- Upright wall in an air shower's side case. It shuts off the cable shaft from the air bays and holds one edge of the removable wall panels.
- Datum: x outward from the chamber face, y from the case's middle toward the shaft, z from the floor.
- Reaches from z = 2 to 2,199 mm; shaft-side face at y = 360; outer skin at x = 249.
- Panels 1.2 mm thick, flush at x = 0, on foam up to 26 mm wide, squeezed to 2 mm. M5 screws at y = 344, z = 621 to 1,781 every 290, then 1,887 and 2,047. Opening clear to y = 330.
- Decks meet it at z = 542 and 1,810, a filter wall between z = 543 and 1,390.
- M16 cable gland at x = 76, z = 440; 32 mm grommets at x = 55 and 112, z = 2,170.
- Hand access to the nuts of a button, z = 1,502, and a pilot lamp, z = 1,927, in the shaft, from the clean bay above the filter wall.
- Crane pull at the top: 1,962 N upward.
- Humid air, isopropanol. 300 a year.

This wall must separate shaft and air bays over the full height, give the panels a flat seat and pass the crane's pull down the case. A channel folded from 1 mm stainless steel 304 does all three, and it welds to the skins and decks of the case.

The flange toward the chamber is 30 mm wide, enough for the 26 mm foam. It lies 3.2 mm behind the chamber face: 1.2 mm of panel plus 2 mm of squeezed foam, so the panels finish flush. Its seven M5 points are holes for pressed-in nuts, since 1 mm sheet holds no thread. The other flange lies against the outer skin.

The hand hole is 120 x 310 mm, centred at z = 1,585. Its lower edge, at 1,430, is above the filter wall, so it is reached from the clean bay. Six M4 nuts round it hold a sealed cover.

On each side of that hole about 85 mm² of section remains. If one side takes the full crane pull, it sees 1,962 / 85 = 23 MPa, so 1 mm is enough.

CAD program (CadQuery, mm):

```python
"""Lock partition. The shaft lies toward -y here, so the brief's y = 360 is y = -360."""

import cadquery as cq

WIDTH = 1300
HEIGHT = 2200
PASSAGE = 800
CASE_W = (WIDTH - PASSAGE) / 2
SHEET = 1
PANEL_T = 1.2
HEAVY = 2
LONG_BEND = 3  # inside radius of the full-height folds
CLINCH = {4: (5.4, 7.9, 2), 5: (6.4, 8.7, 2), 6: (8.7, 11, 4)}  # clinch nuts: hole, body, height
BAY, OPENING = 360, 330  # half the span between the partitions, and between their seats
PANEL_FOAM_SET = 2
SEAT = PANEL_T + PANEL_FOAM_SET
BACK = CASE_W - SHEET
CASE_FOOT, CASE_TOP = HEAVY, HEIGHT - SHEET
SIGNAL_X, POWER_X, SHAFT_PORT_Z, MOTOR_PORT = 55, 112, 2170, (76, 440)  # cable ways through the lock partition
SHAFT_PORTS = [(x, SHAFT_PORT_Z) for x in (SIGNAL_X, POWER_X)]
PORT_D = 32
MOTOR_THREAD = 16
HAND_HOLE_AT = (CASE_W / 2, 1585)
HAND_HOLE = (120, 310)
HAND_HOLE_R = 20
COVER_SCREWS = [(x, y) for x in (-70, 70) for y in (-135, 0, 135)]
PANEL_SCREW_Y = 344
NOZZLE_SCREWS = [(s * PANEL_SCREW_Y, 621 + 290 * k) for s in (-1, 1) for k in range(5)]
SERVICE_SCREWS = [(s * PANEL_SCREW_Y, z) for s in (-1, 1) for z in (1887, 2047)]
UNIT_PLAY = 0.3


def wall(x=0, y=0, z=0):
    """A workplane parallel to the chamber wall: X along y, Y up, Z into the side case."""
    return cq.Workplane("YZ", origin=(x, y, z))


def front(x=0, y=0, z=0):
    """A workplane parallel to the door: X along x, Y up, Z out of the cabinet."""
    return cq.Workplane("XZ", origin=(x, y, z))


def holes(frame, points, d, depth=4):
    """Cutters for round holes at points of a frame, reaching depth to either side of it."""
    return frame.pushPoints(points).circle(d / 2).extrude(depth, both=True)


def window(frame, size, radius, depth=4):
    return frame.rect(*size).extrude(depth, both=True).edges("|Y").fillet(radius)


def channel(x0, x1, y0, radius):
    """A full-height block, open side at OPENING, with its two long edges at y0 rounded."""
    return (
        cq.Workplane("XY", origin=(x0, y0, CASE_FOOT))
        .box(x1 - x0, -OPENING - y0, CASE_TOP - CASE_FOOT, centered=False)
        .edges("|Z and <Y")
        .fillet(radius)
    )


def partition():
    """A channel that shuts off the cable shaft; its inner flange is the seat of the wall panels."""
    return (
        channel(SEAT, BACK, -BAY, LONG_BEND + SHEET)
        .cut(channel(SEAT + SHEET, BACK - SHEET, -BAY + SHEET, LONG_BEND))
        .cut(holes(wall(SEAT), [(y, z) for y, z in NOZZLE_SCREWS + SERVICE_SCREWS if y < 0], CLINCH[5][0]))
    )


result = (
    partition()
    .cut(window(front(0, -BAY).center(*HAND_HOLE_AT), HAND_HOLE, HAND_HOLE_R))
    .cut(holes(front(0, -BAY).center(*HAND_HOLE_AT), COVER_SCREWS, CLINCH[4][0]))
    .cut(holes(front(0, -BAY), SHAFT_PORTS, PORT_D))
    .cut(holes(front(0, -BAY), [MOTOR_PORT], MOTOR_THREAD + UNIT_PLAY))
)
```
